Each of the cabinet's two left doors needs the upright of its frame that carries the hinges. Measure from the hinge axis, the door's mid-height and its outer face.

- The door's edge is 1.5 mm from the axis.
- Two hinges sit 308 mm above and below the middle. Their 5 mm leaves lie on the outer face, with M5 x 20 countersunk screws 15 mm from the axis and 13 mm above and below each hinge's centre.
- A clear pane, 5 mm thick, is centred 7.5 mm behind the face; its edge is 24.5 mm from the axis.
- Moulded corners close both ends, 844 mm apart. Each sends in a spigot 14.8 x 9.8 mm and 30 mm long, centred 11.5 mm from the axis and 7.5 mm deep.

The whole door weighs 5 kg and is 586 mm wide. Indoors, wiped often. 120 a year.

Pane, spigots and hinges all want a constant section, so this is a length of extruded aluminium profile, sawn to 844 mm and anodised black.

The section is 30 x 15 mm. A 15 x 10 mm hollow takes the corner spigots with 0.1 mm of bond all round. On the inner edge a groove 5.5 mm wide and 8 mm deep holds the pane, with 1 mm left behind its edge for growth. No beads or clips are needed.

The door's weight pulls on the upper hinge with about 49 x 0.29/0.616 = 23 N, so the threads matter for wear more than for load. The holes cross the hollow and are tapped M5 in both 2.5 mm walls, six turns in all. Behind the 5 mm leaf the screw has 15 mm left and reaches just through.

The model, in FreeCAD:

```python
"""Side hinge stile. It lies along x, with x = 0 at the door's mid-height and its outer face on z = 0; the hinge axis runs at y = -16.5."""

import FreeCAD as App
import Part
from FreeCAD import Vector

SIDE_WINDOW_Z = 1163
FASCIA_Z = 2070
DOOR_GAP = 3
DOOR_BAR = (30, 15)
DOOR_WALL = 2.5
DOOR_HOLLOW = (15, 10)
GROOVE = (5.5, 8)
SIDE_DOOR_HEIGHT = FASCIA_Z - DOOR_GAP - SIDE_WINDOW_Z
SIDE_DOOR_HINGE = 308
HINGE_SCREW = (15, 13)


def both(half):
    return -half, half


def hole(shape, d, places, depth):
    """Plain holes, down from each place."""
    return shape.cut([Part.makeCylinder(d / 2, depth, p, Vector(0, 0, -1)) for p in places])


def door_bar(length):
    """Along x, with the groove for the pane toward +y."""
    wide, thick = DOOR_BAR
    bar = Part.makeBox(length, wide, thick, Vector(-length / 2, -wide / 2, -thick))
    bar = bar.makeFillet(1, [e for e in bar.Edges if abs(e.BoundBox.XLength - length) < 0.01])
    hollow = Part.makeBox(length, *DOOR_HOLLOW, Vector(-length / 2, DOOR_WALL - wide / 2, -(thick + DOOR_HOLLOW[1]) / 2))
    groove = Part.makeBox(length, 2 * GROOVE[1], GROOVE[0], Vector(-length / 2, wide / 2 - GROOVE[1], -(thick + GROOVE[0]) / 2))
    return bar.cut([hollow, groove])


def make_hinge_stile(height, hinge):
    stile = door_bar(height - 2 * DOOR_BAR[0])
    y = HINGE_SCREW[0] - (DOOR_GAP + DOOR_BAR[0]) / 2
    places = [Vector(h + s, y, 0) for h in both(hinge) for s in both(HINGE_SCREW[1])]
    return hole(stile, 5, places, DOOR_BAR[1])


result = make_hinge_stile(SIDE_DOOR_HEIGHT, SIDE_DOOR_HINGE)
Part.show(result)
```
